This is the foot of a six-axis robot arm, ten a year. It bolts to a carriage and holds the fixed side of the first joint.

Datum: the mounting face. Behind it are two parallel 40 mm slot profiles, with their M8 slots 93.3 mm apart. The foot must keep the usual pattern of four screws on a 132 mm circle. In front, the joint's hub has its shoulder 25.5 mm from the datum. From there a spigot 99.88 mm across points back 11.5 mm. It has eight M4 radial threads and a 3 mm dowel hole, all 5.25 mm from the shoulder. An 11 mm wide rubber band, seated on a 109 mm diameter, must cover the joint's screws. A 5 mm cable leaves through the middle in a grommet for a 32 mm hole. The joint's peak is 150 Nm, as twist or as bending. Damp air, IP54.

It is round on every working face, so I turn it from 6061, drill it in a jig and anodise it with the fits masked.

The foot is 149 mm across and 8 mm thick. Its four 8.5 mm holes at 45° fall on the two slots. Bending of 150 Nm from one slot toward the other loads each screw with 150 / (2 × 0.0933) = 800 N. The joint turns that load all round, and along a diagonal the hardest-loaded screw takes 150 / 0.132 = 1140 N. The body above is 116 mm across, which leaves 1.5 mm beside the M8 heads.

The socket is 100 mm across and 12 mm deep, so the hub seats on its shoulder and not on its end. Outside, a 109 mm rebate takes the band. The 4.5 mm wall between has eight countersunk M4 holes and a reamed one for the dowel. At 150 Nm of twist each screw carries about 375 N, and in bending the hardest-loaded one about twice that.

A 6 mm floor with the 32 mm hole closes the back. The foot also has two reamed 8 mm holes.

The part in CadQuery (millimetres):

```python
"""Arm base."""

import math
import cadquery as cq

BASE_RISE = 89
BASE_D, BASE_T, BASE_PCD = 149, 8, 132

SEAT = -63.5  # where the next link's neck butts on the hub
SPIGOT = 100
SPIGOT_L = 11.5
REBATE = 109  # under the band
M = 4  # screws
COUNT = 8
BAND_L = SPIGOT_L - 0.5
SCREW_RING = BAND_L / 2 - 0.25
CLEARANCE = {4: 4.5}


def socket_outline(z, outside):
    """The end of a turned piece that takes a hub, from its outside over the end at z to the socket's floor."""
    return [
        (outside / 2, z - BAND_L),
        (REBATE / 2, z - BAND_L),
        (REBATE / 2, z),
        (SPIGOT / 2 + 0.3, z),
        (SPIGOT / 2, z - 0.3),
        (SPIGOT / 2, z - SPIGOT_L - 0.5),
    ]


BASE_TOP = BASE_RISE + SEAT
BASE_FLOOR, BASE_HOLE = 6, 32
BASE_OUTLINE = [
    (BASE_HOLE / 2, 0),
    (BASE_D / 2, 0),
    (BASE_D / 2, BASE_T - 2),
    (BASE_D / 2 - 2, BASE_T),
    (58, BASE_T),
    *socket_outline(BASE_TOP, 116),
    (46, BASE_TOP - 12),
    (46, BASE_FLOOR),
    (BASE_HOLE / 2, BASE_FLOOR),
]

piece = (
    cq.Workplane("XZ")
    .polyline(BASE_OUTLINE)
    .close()
    .revolve(360, (0, 0, 0), (0, 1, 0))
)

# Base screws and dowels
flange = cq.Workplane("XY", origin=(0, 0, BASE_T))
piece = piece.copyWorkplane(flange).polarArray(BASE_PCD / 2, 45, 360, 4).hole(8.5)
piece = piece.copyWorkplane(flange).polarArray((BASE_PCD + 1) / 2, 90, 360, 2).hole(8)

# The radial screws and the dowel of the socket, drilled from just outside the rebate
LEAD = 0.6
wall = (REBATE - SPIGOT) / 2 + 1
start = REBATE / 2 + LEAD
seam_z = BASE_TOP - SCREW_RING

for k in range(COUNT):
    angle = math.radians(360 * (k + 0.5) / COUNT)
    c, s = math.cos(angle), math.sin(angle)
    seat = cq.Plane(origin=(start * c, start * s, seam_z), xDir=(-s, c, 0), normal=(c, s, 0))
    piece = piece.copyWorkplane(cq.Workplane(seat)).cskHole(
        CLEARANCE[M], 2 * (1.12 * M + LEAD), 90, wall + LEAD
    )

piece = piece.copyWorkplane(cq.Workplane("YZ", origin=(start, 0, seam_z))).hole(3, wall + LEAD)

result = piece
```
